I need a cover for the open side of a robot's elbow housing, 3,000 a year. It also takes in the cable conduit.

Datum is the elbow axis, x forward, z up, depth outward from the cover's seat. The opening's rim is 11 mm wide; its outer corners are (60, 132), (196, 126), (204, 302), (98, 302) and (52, 270), well rounded. Six M5 threads stand at (150, 296.5), (192, 168), (184, 140), (138, 134), (62, 196) and, on an ear, (57, 281). A hard gasket lies between.

The conduit, 42 across, arrives at (76, 130), rising forward at 47°, with its axis 62 out from the seat. A rubber sleeve on its end, 46 across and 48 long, must be squeezed to 45. A half-round saddle, 38 long with two M5 at 64 centres, closes over it. The conduit tugs here whenever the elbow swings. Keep it to IP54.

The conduit sets the depth: 62 to its axis, 21 for its radius and 5 of wall make a hump 88 high. A hump like that with a slanting inlet is no sheet-metal job, so I sand-cast it in A356 on one core. It carries only the conduit's tug, so it stays as cast.

The walls are 5 mm and draw in toward the crown. A 7 mm flange follows the housing's rim and ear, with seats cut 1 mm into it so that the six screw heads bear on flat metal beside the hump.

The inlet is a neck 54 across, bored to 45 for 48 mm. With the saddle screwed down it grips the sleeve all round for 36 mm; over the last 12 mm the hump's hollow cuts into the side toward the seat, and the neck still holds about two thirds of the way round. Its first 38 mm is an open cradle. The sleeve's tip slides into the closed part behind it, and the saddle is then screwed down over the rest. The cradle is 16 thick for two M5 threads 11 deep, and a 20 mm web ties it to the flange.

The part in FreeCAD (millimetres):

```python
"""Elbow cover. Its origin lies on its seat at (76, 130) from the elbow axis; x runs along the conduit, 47 degrees up from forward, and z outward."""

import math
import FreeCAD as App
import Part
from FreeCAD import Vector

STOCK = 2  # machining stock on cast faces
LEAD_IN = 0.5
PITCH = {3: 0.5, 4: 0.7, 5: 0.8, 6: 1, 8: 1.25, 10: 1.5, 12: 1.75, 16: 2}
CLEAR = {3: 3.4, 4: 4.5, 5: 5.5, 6: 6.6, 8: 9, 10: 11, 16: 18}
DRILL_POINT = 140


def polar(r, angle, x=0, y=0):
    return x + r * math.cos(math.radians(angle)), y + r * math.sin(math.radians(angle))


def filleted(points):
    """The circles that round the corners (x, y, radius) of a counter-clockwise polygon; a hollow corner gets a negative radius."""
    circles = []
    for a, (x, y, r), c in zip(points[-1:] + points, points, points[1:] + points[:1]):
        before, after = math.atan2(y - a[1], x - a[0]), math.atan2(c[1] - y, c[0] - x)
        bend = (after - before + math.pi) % (2 * math.pi) - math.pi
        r = math.copysign(r, bend)
        reach, way = r / math.cos(bend / 2), before + bend / 2 + math.pi / 2
        circles.append((x + reach * math.cos(way), y + reach * math.sin(way), r))
    return circles


CONDUIT_D = 42
GROMMET_SEAT = 45
GEARBOX_SIDE = filleted([(60, 132, 26), (196, 126, 30), (204, 302, 44), (98, 302, 34), (52, 270, 26)])
GEARBOX_RIM = 11
GEARBOX_SCREWS, GEARBOX_EAR = [(150, 297), (196, 168), (186, 138), (138, 134), (61, 196)], [(57, 281, 8), (70, 268, 12)]  # the sixth screw stands on the ear
COVER_FLANGE, COVER_HEIGHT, COVER_WALL = 7, 88, 5
COVER_DOME = filleted([(77, 147, 29), (187, 143, 33), (191, 289, 47), (101, 289, 33), (69, 264, 29)])  # at its foot
COVER_CROWN = filleted([(94, 158, 22), (187, 152, 24), (187, 252, 24), (110, 252, 22), (92, 240, 22)])
MOUTH_AT, MOUTH_ANGLE, MOUTH_Z, MOUTH_R = (76, 130), 47, 62, 27
SADDLE_L = 38
SADDLE_HALF = 37
SADDLE_SCREWS = 64
SADDLE_GAP = 0.5
CRADLE_T, SADDLE_THREAD, SLEEVE_L, MOUTH_WEB = 16, 11, 48, 20


def spots(at, points, z=0):
    return [at * App.Placement(Vector(x, y, z), App.Rotation()) for x, y in points]


def turn(profile, at):
    """Revolves a profile of (r, z) about the z axis of a place."""
    points = [Vector(r, 0, z) for r, z in profile]
    half = Part.Face(Part.makePolygon(points + points[:1]))
    return half.revolve(Vector(0, 0, 0), Vector(0, 0, 1), 360).transformed(at.toMatrix())


def block(x0, x1, y0, y1, z0, z1):
    return Part.makeBox(x1 - x0, y1 - y0, z1 - z0, Vector(x0, y0, z0))


def outline(circles, grow=0.0, z=0.0):
    """The counter-clockwise line that wraps circles (x, y, r) like a belt; a negative r is a hollow corner."""
    circles = [(x, y, r + grow) for x, y, r in circles]
    normals = []
    for (xa, ya, ra), (xb, yb, rb) in zip(circles, circles[1:] + circles[:1]):
        dx, dy = xb - xa, yb - ya
        normals.append(math.degrees(math.atan2(dy, dx) - math.acos((ra - rb) / math.hypot(dx, dy))))
    edges = []
    for k, (x, y, r) in enumerate(circles):
        start, end = normals[k - 1], normals[k]
        sweep = (end - start) % 360 if r > 0 else -((start - end) % 360)
        x_after, y_after, r_after = circles[(k + 1) % len(circles)]
        arc = [Vector(*polar(r, start + sweep * t, x, y), z) for t in (0, 0.5, 1)]
        edges.append(Part.Arc(*arc).toShape())
        edges.append(Part.LineSegment(arc[2], Vector(*polar(r_after, end, x_after, y_after), z)).toShape())
    return Part.Wire(edges)


def layers(circles, levels, at):
    """Lofts an outline through levels (z, grow): a drafted or crowned wall."""
    wall = Part.makeLoft([outline(circles, grow, z) for z, grow in levels], True, True)
    return wall.transformed(at.toMatrix())


def rim(circles, inset, near):
    """The points of an outline's rim, that far inside its edge, nearest to those given."""
    line = outline(circles, -inset)
    closest = [line.distToShape(Part.Vertex(x, y, 0))[1][0][0] for x, y in near]
    return [(round(p.x, 2), round(p.y, 2)) for p in closest]


def drilled(places, d, depth, counterbore, above=0.0):
    """Holes down from each place; a counterbore is (diameter, depth)."""
    wide, step = counterbore
    profile = [(0, above), (wide / 2, above), (wide / 2, -step), (d / 2, -step), (d / 2, -depth), (0, -depth - point(d))]
    return [turn(profile, place) for place in places]


def point(d):
    return d / 2 / math.tan(math.radians(DRILL_POINT / 2))


def tapped(places, m, depth):
    """Blind metric threads; the core hole goes three pitches deeper."""
    pitch = PITCH[m]
    return drilled(places, m - pitch, depth + 3 * pitch, (m, depth))


def bored(at, d, depth):
    """A bore down from a face, with a lead-in at the mouth."""
    return turn([(0, 0), (d / 2 + LEAD_IN, 0), (d / 2, -LEAD_IN), (d / 2, -depth), (0, -depth)], at)


# the elbow's side view, seen in the cover's frame
ON_COVER = App.Placement(Vector(0, 0, 0), App.Rotation(Vector(0, 0, 1), -MOUTH_ANGLE)) * App.Placement(Vector(-MOUTH_AT[0], -MOUTH_AT[1], 0), App.Rotation())
MOUTH = App.Placement(Vector(0, 0, MOUTH_Z), App.Rotation(Vector(0, 1, 0), -90) * App.Rotation(Vector(0, 0, 1), 90))
SADDLE = App.Placement(Vector(0, 0, MOUTH_Z), App.Rotation())
SADDLE_HOLES = [(SADDLE_L / 2, side * SADDLE_SCREWS / 2) for side in (-1, 1)]


def gearbox_screws():
    return rim(GEARBOX_SIDE, GEARBOX_RIM / 2, GEARBOX_SCREWS) + [GEARBOX_EAR[0][:2]]


def dome(levels):
    """The cover's hump through levels (z, grow): its outline draws in from the foot to the crown."""
    def between(z):
        return [[a + (b - a) * z / COVER_HEIGHT for a, b in zip(foot, crown)] for foot, crown in zip(COVER_DOME, COVER_CROWN)]

    hump = Part.makeLoft([outline(between(z), grow, z) for z, grow in levels], True, True)
    return hump.transformed(ON_COVER.toMatrix())


SADDLE_END, NECK_END = SADDLE_L + SADDLE_GAP, 66


def elbow_cover_form():
    flange, ear = [layers(edge, [(-STOCK, 0.2), (COVER_FLANGE - 1.5, 0), (COVER_FLANGE, -1.5)], ON_COVER) for edge in (GEARBOX_SIDE, GEARBOX_EAR)]
    hump = dome([(1, 0), (COVER_HEIGHT - 12, 0), (COVER_HEIGHT - 6, -1.5), (COVER_HEIGHT - 1.5, -5.5), (COVER_HEIGHT, -11)])
    neck = turn([(0, -NECK_END), (MOUTH_R - 8, -NECK_END), (MOUTH_R, 14 - NECK_END), (MOUTH_R, STOCK), (0, STOCK)], MOUTH)
    cradle = block(-STOCK, SADDLE_L, -SADDLE_HALF, SADDLE_HALF, MOUTH_Z - CRADLE_T, MOUTH_Z + STOCK)
    web = block(-STOCK, SADDLE_L, -MOUTH_WEB / 2, MOUTH_WEB / 2, -STOCK, MOUTH_Z - MOUTH_R + 3)
    form = flange
    for shape in (ear, hump, neck, cradle, web):
        form = form.fuse(shape).removeSplitter()
    return form


def elbow_cover_room():
    hollow = dome([(-8, -COVER_WALL), (COVER_HEIGHT - 14, -COVER_WALL), (COVER_HEIGHT - 8, -7.5), (COVER_HEIGHT - COVER_WALL, -13)])
    r = (CONDUIT_D - 2) / 2
    passage = turn([(0, 10 - NECK_END), (r, 10 - NECK_END), (r, 8), (0, 8)], MOUTH)
    return hollow.fuse(passage).removeSplitter()


COVER_SEAT = COVER_FLANGE - 1

cuts = [
    elbow_cover_room(),
    block(-20, 240, -140, 140, -STOCK - 1, 0),
    block(-STOCK - 1, 0, -SADDLE_HALF - 1, SADDLE_HALF + 1, -1, MOUTH_Z + MOUTH_R + 1),
    block(-1, SADDLE_END, -SADDLE_HALF - 1, SADDLE_HALF + 1, MOUTH_Z, MOUTH_Z + MOUTH_R + 1),
    bored(MOUTH, GROMMET_SEAT, SLEEVE_L),
]
cuts += tapped(spots(SADDLE, SADDLE_HOLES), 5, SADDLE_THREAD)
cuts += drilled(spots(ON_COVER, gearbox_screws(), COVER_FLANGE), CLEAR[5], COVER_FLANGE + 1, (9.6, COVER_FLANGE - COVER_SEAT), 10)

cover = elbow_cover_form()
for tool in cuts:
    cover = cover.cut(tool)

result = cover.removeSplitter()
Part.show(result)
```
